This frame closes one flank of a pool cleaner, between filter chamber and gear bay, and carries the gears. One design serves both flanks: 40,000 a year. Measure x from mid-length, y from the centreline, z from 3 mm above the floor.

The chassis's walls and deck end at y 146. Its floor runs on under the frame, with its top at z 18, but at z 15 beyond x ±101, where screws come up into the frame at x ±106.2, y 141.5. At (x, z): motor nose, 27.1 mm, (0, 79), with screws at (±21, 99); keyed wheel bushes, 20.7 mm, (±153, 41); crank journal, 16 mm, (0, 53); brush journal, 8.1 mm, (0, 25). Six gears with 12.4 mm bores turn between y 152.5 and 164.5 at (±38, 87.8), (±63.9, 53.4) and (±106.4, 47.1). An outer plate at y 164.9 can steady their axles. The worst gear pushes with 500 N.

The shell's 3 mm wall leans 20.5 degrees outside and screws on at (±95, 100). Its slot for the handle, 122 x 14 mm at (0, 172), lets pool water in. The side cover's two struts, 6.8 x 2.8 mm, enter at (±51, 22.4), and the base plate's 18 mm hook snaps over a ledge at z 29. One flank has the crank; the other has a cable clamp, screwed on at (50, 140) and (50, 160). Two frames together must drain 14 litres of chlorinated water in 10 seconds.

Everything here hangs on one plate, so I mould plate, axles and bearings together in ABS. That holds the gear centres without any assembly. The plate is 3 mm thick.

The gears run on 12 mm stub axles, whose thicker roots are cored 7 mm wide from behind. Even without the outer plate, 500 N x 6.3 mm / 150 mm³ gives 21 MPa at the shoulder. Their 8 mm tips reach into the outer plate, and two further anchors tie it to the hood. The outer plate must always be on, for without it the frame's own 3 mm plate is the weak place: 500 N x 9.5 mm = 4,750 N mm at an axle's root, and for a boss in a clamped disc of 40 mm radius 4.4 x 4,750 / (40 x 3²) gives 58 MPa, while ABS yields at about 40. With the tips held, some 1,600 N mm and 20 MPa remain.

The hood arches over the gears. Its bevelled edge meets the leaning shell within 0.1 mm and shuts the filter chamber off. A 5 mm rail on the inner face laps the chassis and places the frame.

Four drain windows of 11.3 x 30.5 mm give 1,380 mm² a frame, with bosses for flaps above them. Crank and brush bearings lie on the middle line, so the same moulding fits either flank. Each flank then has holes to plug, or pool water slips past the filter: the 16 mm crank bore where there is no crank, and the two 3.9 mm clamp holes, 24 mm² together, where there is no cable clamp.

The model, in CadQuery:

```python
"""Side frame."""

import math
import cadquery as cq

DRAFT = 0.7
WALL = 3.0
COVE, SKIN_COVE, RIB_COVE = WALL / 2, 1.2, 0.8  # the radius of inside corners: between walls, between skins, and at a rib's root
PLAY = 0.3
SEAT = 0.1  # where two mouldings seat on each other round the suction chamber
PILOT = {2.9: 2.3, 3.5: 2.8, 4.2: 3.3}
CLEAR = {2.9: 3.3, 3.5: 3.9, 4.2: 4.6}
ROOF_MID = [(186, 70), (184, 95), (176, 126), (157, 169), (126, 211), (92, 240), (48, 259), (0, 265)]
ROOF_END = [(177, 70), (174, 95), (163, 126), (141, 167), (114, 204), (84, 230), (45, 248), (0, 253)]
ROOF_Y = 215
RIM_Z = 84
FLANK_Y, FLANK_LEAN = 202.5, 20.5
SHOULDER = [(120, 184), (195, 174), (270, 142)]
SHOULDER_BOW = 16
NICHE_Y, NICHE_X, NICHE_LEAN = 164, 66, 7
SHELL_SCREWS = [(95, 100), (-95, 100)]
SHELL_BOSS_FLOOR = 178
STRUT_X, STRUT_Z = 51, 23
AXLE_X = 153
AXLE_Z = 41
DRIVE_Y = (126, 140)
BUSH_D, BUSH_KEY = 21, (3, 1.2)
MODULE = 2
GEAR_Y = (152.5, 164.5)
TEETH = {"pinion": 13, "gear": 26, "idler": 17, "wheel": 21, "crank": 13}
MOTOR_Z, FIRST_GEAR_RISE, LAST_GEAR_RISE = 79, 13, 7.5
STUB_D = 12
STUB_TIP = 8
CRANK_JOURNAL = 16
GEAR_PLATE_Y, ANCHOR_AT = (GEAR_Y[1] + 0.4, GEAR_Y[1] + 0.4 + WALL), (66, 111.5)
GUARD_Z = (33.2, 36.4)
FLOOR_Z = 15
FRAME_Z = 18
HOOK_HALF = 9
HOOK_Y = (154.5, 156.1)
HOOK_Z = (29, 32.6)
CORNER_SCREW = (106.2, 141.5)
DECK_Z = 87.5
CHASSIS_WALL = [(101, FRAME_Z), (103, 48), (110, 66), (122, 80), (138, DECK_Z)]
FRAME_Y = (146, 149)
BRUSH_Z = 25
DRAIN_X = 30
DRAIN_HALF = 12.2
DRAIN_Z = (20.5, 51)
DRAIN_HOLES = [(-7, 55.5), (7, 55.5)]
DRAIN_SCREWS = [(s * DRAIN_X + x, z) for s in (-1, 1) for x, z in DRAIN_HOLES]
POCKET_HALF, POCKET_TOP = 76, 199
CLAMP_SCREWS = [(50, 140), (50, 160)]
FRAME_SCREWS = [(21, 99), (-21, 99)]
NOSE_D = 27.4


def slope(degrees):
    return math.tan(math.radians(degrees))


def polar(radius, degrees, centre=(0, 0)):
    return centre[0] + radius * math.cos(math.radians(degrees)), centre[1] + radius * math.sin(math.radians(degrees))


def across(y):
    """The workplane square to the Y axis: its coordinates are (x, z)."""
    return cq.Workplane("XZ", origin=(0, y, 0))


def outline(work, points):
    """A closed outline from a sharp corner on: (u, v) is a corner, (u, v, r) a rounded one, (u, v, "arc") a point on an arc between its neighbours."""
    work, via = work.moveTo(*points[0]), None
    for k, (u, v, *kind) in enumerate(points[1:], 1):
        if kind == ["arc"]:
            via = (u, v)
        elif via:
            work, via = work.threePointArc(via, (u, v)), None
        elif kind:
            r, corner = kind[0], cq.Vector(u, v)
            back = (cq.Vector(*points[k - 1][:2]) - corner).normalized()
            on = (cq.Vector(*points[(k + 1) % len(points)][:2]) - corner).normalized()
            half = back.getAngle(on) / 2
            start, end = corner + back * (r / math.tan(half)), corner + on * (r / math.tan(half))
            middle = corner + (back + on).normalized() * (r / math.sin(half) - r)
            work = work.lineTo(start.x, start.y).threePointArc((middle.x, middle.y), (end.x, end.y))
        else:
            work = work.lineTo(u, v)
    return work.close()


def both_sides(points):
    """Half an outline, from u = 0 round to u = 0, and its mirror image."""
    return points + [(-p[0], *p[1:]) for p in points[::-1] if p[0]]


def block(x0, x1, z0, z1, a, b, lean=DRAFT):
    """A block from y = a to y = b; it narrows toward b by the draft."""
    return across(a).center((x0 + x1) / 2, (z0 + z1) / 2).rect(abs(x1 - x0), abs(z1 - z0)).extrude(a - b, taper=lean)


def rods(d, spots, a, b):
    """Straight round solids from y = a to y = b."""
    return across(a).pushPoints(spots).circle(d / 2).extrude(a - b)


def discs(d, spots, a, b, lean=DRAFT):
    """Round solids from y = a to y = b; they narrow toward b by the draft."""
    (low, r0), (high, r1) = sorted([(a, d / 2), (b, d / 2 - abs(b - a) * slope(lean))])
    cones = [cq.Solid.makeCone(r0, r1, high - low, cq.Vector(x, low, z), cq.Vector(0, 1, 0)) for x, z in spots]
    return cq.Workplane(obj=cq.Compound.makeCompound(cones))


def pilots(screw, spots, a, b):
    """Cored holes for thread-forming screws; they narrow from a to b."""
    return discs(PILOT[screw] + 0.1, spots, a, b, 0.55)


def pins(d, spots, a, b, lead=0.6):
    """Round pins from a to b, with draft and a lead-in."""
    knee = b - lead
    return discs(d, spots, a, knee, 0.6).union(discs(d - 2 * (knee - a) * slope(0.6), spots, knee, b, 45))


def lead_ins(d, spots, mouth, depth):
    """Chamfers at the mouths of holes; depth has the sign of the way in."""
    return discs(d + 2 * abs(depth), spots, mouth, mouth + 1.2 * depth, 45)


def round_corners(body, radius, where):
    """Rounds the sharp inside corners whose middles lie where asked."""
    solid = body.solids().val()

    def is_inside_corner(edge):
        at = edge.positionAt(0.5)
        if not where(at):
            return False
        normals = [face.normalAt(at) for face in edge.ancestors(solid, "Face").Faces()]
        n, m = normals[0], normals[-1]
        # Beside an inside corner there is material behind either face
        return n.cross(m).Length > 0.3 and solid.isInside(at + (n - m) * 0.01)

    return body.newObject([e for e in body.edges().vals() if is_inside_corner(e)]).fillet(radius)


def distance(at, spots):
    return min(math.dist((at.x, at.z), spot) for spot in spots)


def roof(inset):
    """All that lies under the roof."""
    arches = [cq.Edge.makeSpline([cq.Vector(x, 0, z) for x, z in half + [(-x, z) for x, z in half[-2::-1]]]) for half in (ROOF_MID, ROOF_END)]
    # Points and outward normals along the roof's two arches
    middle, end = [[(c.positionAt(k / 20), c.tangentAt(k / 20).cross(cq.Vector(0, -1, 0))) for k in range(21)] for c in arches]
    wires = []
    for y in (-ROOF_Y, 0, ROOF_Y):
        share = (y / ROOF_Y) ** 2
        points = [p + (q - p) * share + cq.Vector(0, y, 0) - (n + (m - n) * share) * inset for (p, n), (q, m) in zip(middle, end)]
        wires.append(cq.Wire.assembleEdges([cq.Edge.makeSpline(points, parameters=list(range(21))), cq.Edge.makeLine(points[-1], points[0])]))
    return cq.Workplane(obj=cq.Solid.makeLoft(wires))


def flank_y(z, inset=0):
    return FLANK_Y - (z - RIM_Z) * slope(FLANK_LEAN) - inset / math.cos(math.radians(FLANK_LEAN))


def between_flanks(inset):
    return outline(cq.Workplane("YZ"), both_sides([(flank_y(78, inset), 78), (flank_y(280, inset), 280)])).extrude(210, both=True)


def shoulders(inset):
    """The room between the shell's shoulders."""
    ends = []
    for z, y in SHOULDER:
        top = y - inset * 1.05
        end = top - SHOULDER_BOW
        points = [(200, end), (0, top, "arc"), (-200, end), (-200, -end), (0, -top, "arc"), (200, -end)]
        ends.append(outline(cq.Workplane("XY", origin=(0, 0, z)), points).val())
    # A niche in the flank
    niche = both_sides([(NICHE_X + 60, NICHE_Y + 70), (NICHE_X + 50 + inset / 2, NICHE_Y + 30 - inset), (NICHE_X + inset / 2, NICHE_Y - inset, 50)])
    return cq.Workplane(obj=cq.Solid.makeLoft(ends)).cut(
        outline(cq.Workplane("XY", origin=(0, 0, 232)), niche).extrude(110 - 232, taper=NICHE_LEAN)
    )


def centres(a, b):
    return MODULE * (TEETH[a] + TEETH[b]) / 2


def bearing_to(a, b):
    return math.degrees(math.atan2(b[1] - a[1], b[0] - a[0]))


PINION_AT = (0, MOTOR_Z)
CRANK_AT = (0, MOTOR_Z - centres("pinion", "crank"))
FIRST_AT = polar(centres("pinion", "gear"), FIRST_GEAR_RISE, PINION_AT)
LAST_AT = polar(centres("gear", "wheel"), 180 - LAST_GEAR_RISE, (AXLE_X, AXLE_Z))
IDLER_AT = polar(centres("gear", "idler"), bearing_to(FIRST_AT, LAST_AT) - math.degrees(math.acos(math.dist(FIRST_AT, LAST_AT) / 2 / centres("gear", "idler"))), FIRST_AT)
STUBS = [(s * x, z) for s in (1, -1) for x, z in (FIRST_AT, IDLER_AT, LAST_AT)]
ANCHORS = [(s * ANCHOR_AT[0], ANCHOR_AT[1]) for s in (1, -1)]


def chassis_skin(inset):
    """The bent line of deck and wall on the +X side, at a depth into the wall."""
    line = [(CHASSIS_WALL[0][0], FLOOR_Z)] + CHASSIS_WALL[1:] + [(200, DECK_Z)]
    ways = [(cq.Vector(*b) - cq.Vector(*a)).normalized() for a, b in zip(line, line[1:])]
    inward = [cq.Vector(-w.y, w.x) for w in ways]
    mitres = [inward[0]] + [(m + n) * (1 / (1 + m.dot(n))) for m, n in zip(inward, inward[1:])] + [inward[-1]]
    points = [(u + inset * m.x, v + inset * m.y) for (u, v), m in zip(line, mitres)]
    return [(points[0][0], FLOOR_Z)] + points[1:]


def rail_line(thinner):
    """The outline of the rail on the +X side, less its draft."""
    lap, foot = [], FRAME_Z + SEAT + thinner
    for inset in (WALL + SEAT + thinner, WALL + SEAT + 2.2 - thinner):
        (u, v), *bends, (_, deck) = chassis_skin(inset)
        p, q = bends[0]
        lap.append([(u + (p - u) * (foot - v) / (q - v), foot)] + [(*b, 14 + inset) for b in bends] + [(163 - thinner, deck)])
    return lap[0] + lap[1][::-1]


def hood_line(inset):
    return [(180, 89.4 - inset), (0, 127 - inset, "arc"), (-180, 89.4 - inset)]


def hood_z(x):
    (end, low), (_, high, _), _ = hood_line(0)
    return high - (high - low) * (x / end) ** 2


(y0, y1), gear, plate = FRAME_Y, GEAR_Y[0], GEAR_PLATE_Y[0]
eyes, eye = [(AXLE_X, AXLE_Z), (-AXLE_X, AXLE_Z)], (AXLE_X, AXLE_Z)
under_hood = outline(across(y0), hood_line(1.6) + [(-180, 70), (180, 70)]).extrude(y0 - 200)

half = [(101, FRAME_Z), (101.2, FLOOR_Z), (116, FLOOR_Z), polar(17, 280, eye), (*polar(17, 0, eye), "arc"), polar(17, 60, eye), (140, 78, 6), (142, RIM_Z), (183, RIM_Z), (183, 89.4),
        (120, 112), (POCKET_HALF + 0.5, 122, 6), (POCKET_HALF + 0.5, POCKET_TOP + 0.5, 6.5)]
frame = outline(across(y0), both_sides(half)).extrude(y0 - y1)

# Hood over the gears: the shell seats on its bevelled edge, which shuts the filter chamber off from the gear bay
hood = []
for y in (y1, 200):
    thinner = (y - y1) * slope(0.6)
    hood.append(outline(across(y), hood_line(thinner) + hood_line(3.2 - thinner)[::-1]).val())
frame = frame.union(cq.Workplane(obj=cq.Solid.makeLoft(hood, True)))
frame = round_corners(frame, COVE, lambda at: abs(at.x) < 100 and at.z < hood_z(at.x) - 2)

# A rib on the hood shuts the handle's slot off likewise
wider = (195 - y1) * slope(0.55)
rib_room = both_sides([(POCKET_HALF - 2.6 + wider, 90), (POCKET_HALF - 2.6 + wider, POCKET_TOP - 2.6 + wider, 3.4 + wider)])
rib = (
    outline(across(y1), both_sides([(POCKET_HALF, 100), (POCKET_HALF, POCKET_TOP, 6)]))
    .extrude(y1 - 195, taper=0.55)
    .cut(outline(across(195), rib_room).extrude(195 - y1, taper=0.55))
    .cut(under_hood)
)
frame = frame.union(rib)
frame = round_corners(frame, COVE + 0.5, lambda at: y1 + 5 < at.y < 194)
frame = round_corners(frame, COVE, lambda at: abs(at.x) < POCKET_HALF - 2 and at.z > hood_z(at.x) - 1 and at.z < POCKET_TOP - 2 and abs(at.y - y1) < 0.01)

# The shell's inside trims hood, rib and wall
room = roof(WALL + SEAT).intersect(between_flanks(WALL + SEAT)).edges("not <Z").fillet(COVE - SEAT)
shell = cq.Workplane("XY", origin=(0, 180, 145)).box(380, 80, 130).cut(room).cut(shoulders(WALL + SEAT))
frame = frame.cut(shell)

# A rail laps inside the chassis's wall and over its deck; it places the frame and shuts the joint
rail = cq.Solid.makeLoft([outline(across(y0), rail_line(0)).val(), outline(across(y0 - 5), rail_line(5 * slope(0.6))).val()], True)
frame = frame.union(cq.Workplane(obj=rail)).union(cq.Workplane(obj=rail.mirror("YZ")))

# Bosses for the shell's screws, each with a web up to the hood and a gusset below
frame = frame.union(discs(11, SHELL_SCREWS, y1, 200, 0.6).intersect(between_flanks(WALL + 0.05)))
for x, z in SHELL_SCREWS:
    web = [(y1, z - 22), (y1 + 3, z - 22), (186, z - 4), (186, z + 8), (180, z + 20), (y1, z + 20)]
    frame = frame.union(
        block(x - 1.6, x + 1.6, 70, 125, y1, 190, 0.55)
        .intersect(outline(cq.Workplane("YZ"), web).extrude(110, both=True))
        .intersect(under_hood)
    )
frame = round_corners(frame, SKIN_COVE, lambda at: abs(abs(at.x) - SHELL_SCREWS[0][0]) < 6 and 75 < at.z < hood_z(at.x) - 2 and at.y > y1 - 0.1)
frame = frame.cut(discs(6, SHELL_SCREWS, y0, SHELL_BOSS_FLOOR, 0.6))
frame = frame.cut(pilots(4.2, SHELL_SCREWS, 194, SHELL_BOSS_FLOOR - 1))

# Stub axles, and two anchors on webs from the hood; the gear plate sits on the tips of all eight
frame = frame.union(discs(STUB_D + 3.5, STUBS, y1, gear - PLAY))
frame = frame.union(rods(STUB_D, ANCHORS, y1, gear - PLAY))
frame = round_corners(frame, SKIN_COVE, lambda at: abs(at.y - y1) < 0.01 and distance(at, STUBS) < 8)
frame = round_corners(frame, RIB_COVE, lambda at: abs(at.y - y1) < 0.01 and distance(at, ANCHORS) < 6.1)
frame = frame.union(pins(STUB_D, STUBS + ANCHORS, gear - PLAY, plate, 0.4))
frame = round_corners(frame, RIB_COVE, lambda at: abs(at.y - gear + PLAY) < 0.01 and distance(at, STUBS) < 6.1)
frame = frame.union(pins(STUB_TIP, STUBS + ANCHORS, plate, GEAR_PLATE_Y[1] - 0.2, 0.5))
for x, z in ANCHORS:
    frame = frame.union(block(x - 1.6, x + 1.6, z, z + 15, y1, plate - 0.5, 0.55).intersect(under_hood))
frame = frame.cut(discs(7, STUBS + ANCHORS, y0, gear + 1))
frame = frame.cut(pilots(3.5, STUBS + ANCHORS, GEAR_PLATE_Y[1], gear))

# Eyes for the wheel bushes, bearings for crank and brush, seat for the motor cup
frame = frame.union(discs(BUSH_D + 6, eyes, y0, DRIVE_Y[1] + 1))
frame = frame.cut(discs(BUSH_D, eyes, y1, DRIVE_Y[1], 0.55))
key_width, key_height = BUSH_KEY
for x, z in eyes:
    frame = frame.cut(block(x - key_width / 2, x + key_width / 2, z, z + BUSH_D / 2 + key_height, y1, DRIVE_Y[1], 0.55))
frame = frame.union(discs(CRANK_JOURNAL + 5.5, [CRANK_AT], y0, y0 - 8))
frame = frame.union(discs(CRANK_JOURNAL + 5.5, [CRANK_AT], y1, gear - PLAY))
frame = frame.cut(discs(CRANK_JOURNAL + 0.45, [CRANK_AT], gear, y0 - 9, 0.6))
frame = frame.cut(lead_ins(CRANK_JOURNAL + 0.45, [CRANK_AT], gear - PLAY, -0.6))
frame = frame.union(discs(13.4, [(0, BRUSH_Z)], y0, y0 - 8))
frame = frame.cut(discs(8.5, [(0, BRUSH_Z)], y0 - 8, y1 - 2, 0.6))
frame = frame.cut(lead_ins(8.5, [(0, BRUSH_Z)], y0 - 8, 0.4))
frame = frame.cut(rods(NOSE_D - 0.2, [PINION_AT], y0, y1))
frame = frame.cut(lead_ins(NOSE_D - 0.2, [PINION_AT], y0, 0.6))
frame = frame.cut(rods(CLEAR[3.5], FRAME_SCREWS, y0, y1))

# Guard under the crank gear, ledge for the base plate's hook, drain windows and the bosses for their flaps
frame = frame.union(block(-HOOK_HALF, HOOK_HALF, HOOK_Z[0] - 3, HOOK_Z[0] - 0.05, y1, HOOK_Y[0] - 0.1, 0.55))
frame = frame.union(block(-14, 14, *GUARD_Z, y1, plate - PLAY, 0.6))
for s in (1, -1):
    for u in (1, -1):
        frame = frame.cut(block(s * DRAIN_X + u * 0.9, s * DRAIN_X + u * DRAIN_HALF, *DRAIN_Z, y0, y1, 0).edges("|Y").fillet(1))
    frame = frame.cut(block(s * STRUT_X - 3.9, s * STRUT_X + 3.9, STRUT_Z - 2.4, STRUT_Z + 1.2, y0, y1))
    # Feet for the screws from below
    x = s * CORNER_SCREW[0]
    frame = frame.union(block(x - 3.8, x + 3.8, FLOOR_Z, FLOOR_Z + 13, y0, CORNER_SCREW[1] - 4, 0.6))
    frame = frame.cut(block(x - 2.6, x + 2.6, FLOOR_Z + 2.5, FLOOR_Z + 11.5, y1, y0, 0).edges("|Y").fillet(1))
    pilot_r = (PILOT[3.5] + 0.1) / 2
    pilot = cq.Solid.makeCone(pilot_r, pilot_r - 11.5 * slope(0.55), 11.5, cq.Vector(x, CORNER_SCREW[1], FLOOR_Z), cq.Vector(0, 0, 1))
    frame = frame.cut(cq.Workplane(obj=pilot))
frame = frame.union(discs(6.6, DRAIN_SCREWS, y0, y0 - 7.8))
frame = frame.cut(pilots(2.9, DRAIN_SCREWS, y1, y0 - 5.8))
frame = frame.cut(rods(CLEAR[3.5], CLAMP_SCREWS, y0, y1))
frame = round_corners(frame, RIB_COVE, lambda at: abs(at.y - y1) < 0.01 and abs(at.x) < 15 and at.z < MOTOR_Z)
frame = round_corners(frame, RIB_COVE, lambda at: abs(at.y - y0) < 0.01 and abs(at.x) < 15 and at.z < MOTOR_Z)

result = frame
```
